Under the robot's column, a belt drive runs above an opening in the pedestal's top plate. We need a cover that keeps fingers and cables out of it, and that a technician can remove by feel, reaching in through a 130 by 120 mm window in the pedestal.

Measured from the column's axis, the opening spans x -44 to +6 and y -72 to +22 mm. Two M4 threads, 8 mm deep, enter the plate's underside at (-50, -30) and (10, -30). The lowest turning part stays 19 mm above that underside. Nothing rests on the cover; a hand may press it. Yearly need: 50.

With 19 mm of air above it and no load, a flat sheet is enough: 1.5 mm 5052, laser-cut and anodised. Any fold would only add a step.

It measures 72 by 113 mm and laps the opening by 10 to 12 mm at the sides and 8 to 11 mm at the ends, so no finger finds an edge to enter by. It also passes the 130 by 120 mm window flat.

Two 4.5 mm holes match the threads, one on each side, near the middle of the length. Two screws are all that a technician has to find by feel. The corners are rounded by 5 mm, because hands meet this part without seeing it.

The model, in FreeCAD:

```python
"""Belt hatch."""

import math

import FreeCAD as App
import Part
from FreeCAD import Vector

UP = Vector(0, 0, 1)


def grid(xs, ys):
    return [(x, y) for x in xs for y in ys]


CLEARANCE = {2.5: 2.9, 3: 3.4, 4: 4.5, 5: 5.5, 6: 6.6, 8: 9}
HATCH, HATCH_T, HATCH_SCREWS = (-56, 16, -80, 33), 1.5, grid((-50, 10), [-30])  # under the lift belt


def rect(x0, x1, y0, y1, radius):
    k = radius * (1 - math.sqrt(0.5))
    edges = [
        Part.LineSegment(Vector(x0 + radius, y0, 0), Vector(x1 - radius, y0, 0)),
        Part.Arc(Vector(x1 - radius, y0, 0), Vector(x1 - k, y0 + k, 0), Vector(x1, y0 + radius, 0)),
        Part.LineSegment(Vector(x1, y0 + radius, 0), Vector(x1, y1 - radius, 0)),
        Part.Arc(Vector(x1, y1 - radius, 0), Vector(x1 - k, y1 - k, 0), Vector(x1 - radius, y1, 0)),
        Part.LineSegment(Vector(x1 - radius, y1, 0), Vector(x0 + radius, y1, 0)),
        Part.Arc(Vector(x0 + radius, y1, 0), Vector(x0 + k, y1 - k, 0), Vector(x0, y1 - radius, 0)),
        Part.LineSegment(Vector(x0, y1 - radius, 0), Vector(x0, y0 + radius, 0)),
        Part.Arc(Vector(x0, y0 + radius, 0), Vector(x0 + k, y0 + k, 0), Vector(x0 + radius, y0, 0)),
    ]
    return Part.Face(Part.Wire([edge.toShape() for edge in edges]))


def make_belt_hatch():
    part = rect(*HATCH, 5).extrude(UP * HATCH_T)
    for x, y in HATCH_SCREWS:
        part = part.cut(Part.makeCylinder(CLEARANCE[4] / 2, HATCH_T, Vector(x, y, 0), UP))
    return part


result = make_belt_hatch()
Part.show(result)
```
